A pool robot's front brush hangs between two holders, one inside each side wall of the body. A gear just outside one wall drives it, so the holder also sets the gear's centre distance.

Distances run inward from the wall's outer face.

- Wall: about 2.8 mm thick at the brush axis, its inner face leaning 0.6°. It has a slot 37.6 mm wide, open below, whose round top is centred on the axis.
- The wall has two 4.7 mm holes, 28 and 44 mm from the axis, on a line 15° off vertical. ST4.2 screws enter from outside.
- Bushing: 33 mm across with crush ribs, pressed in from outside, lying from 7.5 to 26 mm.
- The brush's 26 mm journal passes through. Its 55 mm flange turns at 29 mm.
- Load at the bushing: 175 N in a jam.
- Under water, in sunlight when stored. 120,000 a year.

Gear centres can't depend on screws in clearance holes. The holder therefore has a round pilot, 37.5 mm across, that sits in the wall's slot with 0.1 mm of play. The screws only clamp it. The slot is open below, so it stops the pilot upward and sideways but not downward: the holder must be pushed up against the slot's round top while the screws are tightened. Left hanging on them, it could sit 0.25 mm low, which puts the gear's centre distance out by 0.2 mm.

It is an ASA moulding shaped like a teardrop: round about the bushing, then narrowing over the two screws. The body is a shell of about 2.5 mm, open toward the wall, with a ring round the bushing and two full-depth bosses cored for the screws. A solid block this deep would sink and warp. The open face is cut to the wall's 0.6° lean, so that it bears flat and the axis stays square.

The bushing's 33 mm seat ends on a floor with a 28 mm hole, which stops the bushing and clears the journal. The back lies at 28.5 mm, 0.5 mm short of the turning flange. Each side wall has a window.

The model, in CadQuery:

```python
"""Brush holder. z is the brush's axis and points outward from the wall's outer face at z = 0, so distances inward are negative; y runs up through the two screws."""

import math
import cadquery as cq

WALL, DRAFT, SHUT_OFF = 2.5, 0.6, 3  # SHUT_OFF: the lean of faces on which a mould's halves meet
BIG_PILOT = 3.3
BIG_BOSS = 8.4
FRONT_Z = 70
MODULE = 2
PINION_TEETH = 14
RING_TEETH = 54
GEAR_CENTRES = MODULE * (RING_TEETH - PINION_TEETH) / 2
BRUSH_ANGLE = 235
HOLDER_ANGLE = 105
JOURNAL_D = 26
BUSH_D = 33
FRONT_BUSH_AT = -26
HOLDER_SCREWS, HOLDER_PILOT_D = (28, 44), 37.5
FLOOR_Z = 18


def tan(angle):
    return math.tan(math.radians(angle))


def polar(r, angle, about=(0, 0)):
    return about[0] + r * math.cos(math.radians(angle)), about[1] + r * math.sin(math.radians(angle))


def outline(corners, grow, z):
    """A closed outline through convex, counterclockwise corners (x, y, radius), grown outward."""
    spots = [cq.Vector(x, y, z) for x, y, _ in corners]
    turns = []
    for k, p in enumerate(spots):
        u = (p - spots[k - 1]).normalized()
        v = (spots[(k + 1) % len(spots)] - p).normalized()
        p = p + cq.Vector(u.y + v.y, -u.x - v.x, 0) * (grow / (1 + u.dot(v)))
        r = corners[k][2] + grow
        half = math.acos(u.dot(v)) / 2
        turns.append((
            p - u * (r * math.tan(half)),
            p + (v - u).normalized() * (r * (1 / math.cos(half) - 1)),
            p + v * (r * math.tan(half)),
        ))
    edges = []
    for turn, after in zip(turns, turns[1:] + turns[:1]):
        edges.append(cq.Edge.makeThreePointArc(*turn))
        edges.append(cq.Edge.makeLine(turn[-1], after[0]))
    return cq.Wire.assembleEdges(edges)


def peg(d, z0, z1, at=(0, 0), draft=0.6):
    """A boss or a core pin, d across at z0 and narrowing toward z1."""
    return (
        cq.Workplane("XZ", origin=(at[0], at[1], 0))
        .polyline([(0, z0), (d / 2, z0), (d / 2 - abs(z1 - z0) * tan(draft), z1), (0, z1)])
        .close()
        .revolve(360, (0, 0, 0), (0, 1, 0))
    )


def pilot(d, mouth, floor, at=(0, 0)):
    """The cored hole for a thread-forming screw, d across half way down."""
    return peg(d + abs(floor - mouth) * tan(DRAFT), mouth, floor, at, DRAFT)


BRUSH_AT = polar(GEAR_CENTRES, BRUSH_ANGLE, (0, FRONT_Z))


def cheek(z):
    """Thickness of the body's side wall at a height z above the ground."""
    return 2.6 + (z - FLOOR_Z) * tan(DRAFT)


def holder_body(share=0.0):
    """The brush holder's outside, or what lies that share of the way through its wall."""
    half = [(19.4, -19.4, 19.3), (19.4, 6, 30), (11, HOLDER_SCREWS[1] + 8, 6)]
    shape = half + [(-x, y, r) for x, y, r in half[::-1]]
    z0, grow = FRONT_BUSH_AT - WALL * (1 - share), -WALL * share
    wires = [outline(shape, grow, z0), outline(shape, grow - z0 * tan(DRAFT), 0)]
    return cq.Workplane(obj=cq.Solid.makeLoft(wires, True))


def holder_windows():
    lean = 2 * 18 * tan(SHUT_OFF)
    return (
        cq.Workplane("XY", origin=(15, 31, 1))
        .rect(11, 11.6)
        .workplane(offset=-18)
        .rect(11 - lean, 11.6 - lean)
        .loft(ruled=True)
    )


def beyond_holder():
    """What lies beyond the face with which the holder bears on the body's side wall."""
    face = [(y, -cheek(polar(y, HOLDER_ANGLE, BRUSH_AT)[1])) for y in (-90, 90)]
    return cq.Workplane("YZ").polyline(face + [(90, 60), (-90, 60)]).close().extrude(90, both=True)


back = FRONT_BUSH_AT - WALL
holder = holder_body().cut(holder_body(1).cut(peg(BUSH_D + 2 * WALL, FRONT_BUSH_AT - 1, 2)))
for y in HOLDER_SCREWS:
    holder = holder.union(peg(BIG_BOSS, back + 1, 0, (0, y)))
for y in HOLDER_SCREWS:
    holder = holder.cut(pilot(BIG_PILOT, 0, FRONT_BUSH_AT, (0, y)))

window = holder_windows()
holder = holder.cut(window).cut(window.mirror("YZ")).cut(beyond_holder())
holder = holder.union(peg(HOLDER_PILOT_D, -4, -0.4))  # pilot in the wall's slot, which sets the gears' centres
holder = holder.cut(peg(BUSH_D, FRONT_BUSH_AT, 1, draft=-DRAFT))
holder = holder.cut(peg(JOURNAL_D + 2, back, FRONT_BUSH_AT, draft=0))

result = holder
```
